Ahead of a floor sweeper's roller, the two side plates of the chassis end in slender legs that hang free. This part joins the legs so that a knock on one doesn't bend it sideways.

Requirements, with y toward the tail from the wheel axle and z from the floor:
- The legs' inner faces are 462 mm apart. Each leg spans y −246 to −217 and reaches down to z 60.
- Carry 300 N along its length, in push or pull.
- Let litter 60 mm high pass underneath.
- Stay clear of the roller carriage, whose front is at y −207 when raised and y −220 when fully lowered, and of two casters. These swivel at y −276, 88 mm either side of the centre line, with 75 mm wheels, 25 wide, that trail by 21 mm.
- Dry, dusty floor; 2,000 a year.

A plain strip does the job: 462 × 16 × 3 mm, laser cut from S235, welded between the legs and powder coated with the frame.

Push is the harder case. With pinned ends the strip buckles at π² × 210,000 × 36 / 462² = 350 N, above the 300 N asked. The welds stiffen the ends and add margin.

It stands upright at y −226 to −223, with its lower edge at z 66. That passes the litter and also clears the casters. At that height a trailing wheel reaches back only to about y −231. At z 60 it would reach y −225 and touch the bar. The roller carriage keeps 16 mm of distance behind when raised, and about 3 mm when fully lowered. No holes or bends are needed.

CAD program (build123d, mm):

```python
"""Tie bar, drawn lying flat: x runs along it, y is up and z points to the nose. The origin, in the middle of its rear face, sits at y -223, z 74 in the sweeper."""

import math
from build123d import *

FRAME_X = 231
PLATE_T = 3
TIE_Z = (66, 82)


def rectangle(u, v, width, height, r=0):
    return [(u + a * width / 2, v + b * height / 2, r) for a, b in ((-1, -1), (1, -1), (1, 1), (-1, 1))]


def contour(points, grow=0):
    """A wire through corners (u, v) or (u, v, radius), moved outward by grow."""
    corners = [Vector(p[0], p[1]) for p in points]
    turn = math.copysign(1, sum(a.cross(b).Z for a, b in zip(corners, corners[1:] + corners[:1])))
    runs = []
    for k, p in enumerate(points):
        come, go = (corners[k] - corners[k - 1]).normalized(), (corners[(k + 1) % len(points)] - corners[k]).normalized()
        corner = corners[k] + Vector(come.Y + go.Y, -come.X - go.X) * (turn * grow / (1 + come.dot(go)))
        if len(p) < 3 or not p[2]:
            runs.append((corner, None, corner))
            continue
        r = max(p[2] + grow * turn * math.copysign(1, come.cross(go).Z), 0.3)
        half = math.acos(come.dot(go)) / 2
        runs.append((corner - come * r * math.tan(half), corner + (go - come).normalized() * r * (1 / math.cos(half) - 1), corner + go * r * math.tan(half)))
    edges = []
    for (start, middle, end), following in zip(runs, runs[1:] + runs[:1]):
        edges += [Edge.make_three_point_arc(start, middle, end)] if middle else []
        edges += [Edge.make_line(end, following[0])] if (following[0] - end).length > 1e-4 else []
    return Wire(edges)


def shape(plane, points, grow=0):
    return plane * Face(contour(points, grow))


def sheet(plane, points, t):
    extrude(shape(plane, points), t, plane.z_dir)


TOP = Plane.XY

with BuildPart() as bar:
    sheet(TOP, rectangle(0, 0, 2 * FRAME_X, TIE_Z[1] - TIE_Z[0]), PLATE_T)

result = bar.part
```
